- This is the front bearing of a gear motor's output shaft; it also centres the motor in its bracket.
- Measured from the mounting face, in mm: the bracket is 3 thick with a 7 H7 hole; the housing floor behind the face is 2.2 thick with a 7.0 bore, which a 0.3 chamfer opens to 7.6 at its inner end.
- Shaft: 3.97 across, up to 57 rpm both ways.
- Load across the bearing: about 43 N running, 200 N for a moment.
- When the shaft is pulled, a steel washer 7 across with a 4.1 bore thrusts forward against the bearing's inner end, at 2.7 behind the face.
- No relubrication, dry indoor air, 200,000 a year.

With no one to oil it, the bearing brings its own supply: bronze powder, pressed, sintered, sized and filled with oil. The shape suits a shouldered die, with every step facing along the axis.

The same piece makes the pilot. Its nose stands out 2.5 mm, inside the bracket's thickness, at 6.98 to slip into the 7 H7 hole. Only the length in the housing is 7.05, for a 0.05 press fit. The step between the two lies 0.1 below the mounting face, so the larger size never meets the bracket.

The bore is made 4.03, because pressing in may close it by 0.03. About 4.3 mm of it bears, so 43 N gives 2.5 MPa and 200 N about 12 MPa. A 7.9 flange, 0.5 thick, takes the washer's thrust on the housing floor and stops the bush as it is pressed in. Outside the bore's chamfer it bears on a ring only 0.15 wide. The nose has a 5.3 recess, 0.6 deep.

The part in CadQuery (millimetres):

```python
"""Output bush. The nose, which is the 7 mm pilot, lies on z = 0; only the length in the face plate has the press size."""

import cadquery as cq

PRESS = 0.05  # sintered bushes
CLOSE_IN = 0.03  # allowed for a bush's bore to close as it is pressed in
PILOT_SLIP = 0.02  # the pilot enters a 7 H7 hole in the bracket
LEAD = 0.3  # lead-in chamfers
EDGE = 0.1  # broken edges
FACE_FLOOR = 2.2
SHAFT_D = 4  # takes hubs for 4 mm D-shafts
BUSH_D = 7
BUSH_OUT = 2.5
PILOT_L = BUSH_OUT + EDGE  # the step to the press size lies under the face
BUSH_RECESS_D = 5.3
BUSH_RECESS_DEPTH = 0.6
BUSH_FLANGE_D = 7.9
FLANGE_T = 0.5

r, pilot, bore, recess = (BUSH_D + PRESS) / 2, (BUSH_D - PILOT_SLIP) / 2, (SHAFT_D + CLOSE_IN) / 2, BUSH_RECESS_D / 2
shoulder = BUSH_OUT + FACE_FLOOR

result = (
    cq.Workplane("XZ")
    .polyline([
        (bore, BUSH_RECESS_DEPTH),
        (recess - EDGE, BUSH_RECESS_DEPTH),
        (recess, 0),
        (pilot - LEAD, 0),
        (pilot, LEAD),
        (pilot, PILOT_L),
        (r, PILOT_L),
        (r, shoulder),
        (BUSH_FLANGE_D / 2, shoulder),
        (BUSH_FLANGE_D / 2, shoulder + FLANGE_T),
        (bore + LEAD, shoulder + FLANGE_T),
        (bore, shoulder + FLANGE_T - LEAD),
    ])
    .close()
    .revolve(360, (0, 0), (0, 1))
)
```
